- Carries cables and air hoses lengthwise through a machine's welded base, under its deck. 120 a year.
- It hangs from four cross tubes, each 101.6 mm wide, with their undersides 749.4 mm above the floor. Their centres are 95.8, 880, 2,300 and 3,789 mm from the machine's end.
- The base ends at 3,840 mm, where the next one is bolted on. Lines run on into that base, so the way must be open there.
- Up to fifteen bundles lie side by side, 25 mm apart. Each must be tied down separately, at places along the whole length.
- Lines also come in and leave sideways, between the cross tubes.
- Load: about 0.5 kg a metre for each bundle, an estimate, so 7.5 kg a metre in all.
- Inside the base it is dry; nothing moves.

The tray has to hang from four tubes, and still let lines in over its sides between them.

I fold a trough from 1.52 mm DC01, 3,730 mm long, 400 mm wide and 60 mm deep, with open ends. Only under the cross tubes do its rims turn outward, as ears 20 mm wide. They are welded to the tubes' undersides, so there are no brackets or screws. Between the tubes the sides are cut down to 49.5 mm, and lines pass over them. The tray is powder coated with the frame.

The floor has 24 rows of sixteen slots, 14 x 6 mm, at 150 mm pitch. At 25 mm spacing across, sixteen slots bound fifteen lanes, and a tie through two neighbouring slots holds one bundle.

The longest free span is 1,388 mm. With its own 6 kg a metre the tray carries 0.132 N/mm, which bends it with 0.132 x 1,388² / 8 = 32,000 N mm. The sides give a section modulus of about 2,240 mm³, so the stress is only 14 N/mm².

The part in FreeCAD (millimetres):

```python
"""Bay cable tray. x runs from its middle, 1,965 mm from the machine's end; z runs up from its underside, 689.4 mm above the floor."""

import math

import FreeCAD as App
import Part
from FreeCAD import Vector

T16 = 1.52
SPLIT = 3840  # where the next base is bolted on
SETBACK = 45  # from the machine's end to the frame
TUBE = 101.6
INNER_LEGS = (880, 2300)  # in line with the two middle cross tubes
CABLE_TRAY = (3730, 400, 60)
CABLE_TRAY_T = T16
CABLE_TRAY_R = 5
CABLE_LANE = 25
TIE_PITCH = 150
TIE_SLOT = (14, 6)
CABLE_TRAY_EAR, CABLE_TRAY_X = 20, 1965
TIE_STATIONS = 24
Z = Vector(0, 0, 1)


def row(count, pitch):
    return [(k - (count - 1) / 2) * pitch for k in range(count)]


def outline(*points):
    """A face on the YZ plane through the points (u, v), or (u, v, radius) where a square corner is round."""
    corners = [Vector(0, p[0], p[1]) for p in points]
    edges = []
    starts, ends, arcs = [], [], []
    for k, p in enumerate(points):
        corner = corners[k]
        radius = p[2] if len(p) == 3 else 0
        a = (corners[k - 1] - corner).normalize()
        b = (corners[(k + 1) % len(corners)] - corner).normalize()
        starts.append(corner + a * radius)
        ends.append(corner + b * radius)
        middle = corner + (a + b) * (radius * (1 - math.sqrt(0.5)))
        arcs.append(Part.Arc(starts[k], middle, ends[k]).toShape() if radius else None)
    for k, arc in enumerate(arcs):
        edges.append(Part.LineSegment(ends[k - 1], starts[k]).toShape())
        if arc:
            edges.append(arc)
    return Part.Face(Part.Wire(edges))


def folded(t, *path, radius):
    """The section of a bent sheet, t thick to the left of the path, with the inner radius given."""
    points = [Vector(*p) for p in path]
    ways = [(b - a).normalize() for a, b in zip(points, points[1:])]
    near, far = [], []
    for p, a, b in zip(points, [ways[0], *ways], [*ways, ways[-1]]):
        q = p + Z.cross(a + b) * (t / (1 + a.dot(b)))
        turn = a.cross(b).z
        near.append((p.x, p.y, radius + t * (turn > 0)) if abs(turn) > 1e-6 else (p.x, p.y))
        far.append((q.x, q.y, radius + t * (turn < 0)) if abs(turn) > 1e-6 else (q.x, q.y))
    return outline(*near, *far[::-1])


def block(xs, ys, zs):
    """A box between two values on each axis."""
    return Part.makeBox(xs[1] - xs[0], ys[1] - ys[0], zs[1] - zs[0], Vector(xs[0], ys[0], zs[0]))


legs = (SETBACK + TUBE / 2, *INNER_LEGS, SPLIT - TUBE / 2)
ears = [x - CABLE_TRAY_X for x in legs]

length, width, deep = CABLE_TRAY
rim = deep - CABLE_TRAY_T
side = [(width / 2, 0), (width / 2, rim), (width / 2 + CABLE_TRAY_EAR, rim)]
section = folded(CABLE_TRAY_T, *[(-y, z) for y, z in side[::-1]], *side, radius=CABLE_TRAY_R)
tray = section.translated(Vector(-length / 2, 0, 0)).extrude(Vector(length, 0, 0))

gaps = [
    block((x0 + TUBE / 2, x1 - TUBE / 2), (-width, width), (rim - CABLE_TRAY_R - 4, deep))
    for x0, x1 in zip(ears, ears[1:])
]
slots = [
    block(
        (x - TIE_SLOT[0] / 2, x + TIE_SLOT[0] / 2),
        (y - TIE_SLOT[1] / 2, y + TIE_SLOT[1] / 2),
        (-2 * CABLE_TRAY_T, 2 * CABLE_TRAY_T),
    )
    for x in row(TIE_STATIONS, TIE_PITCH)
    for y in row(width // CABLE_LANE, CABLE_LANE)
]
tray = tray.cut(gaps).cut(slots)

result = tray
Part.show(result)
```
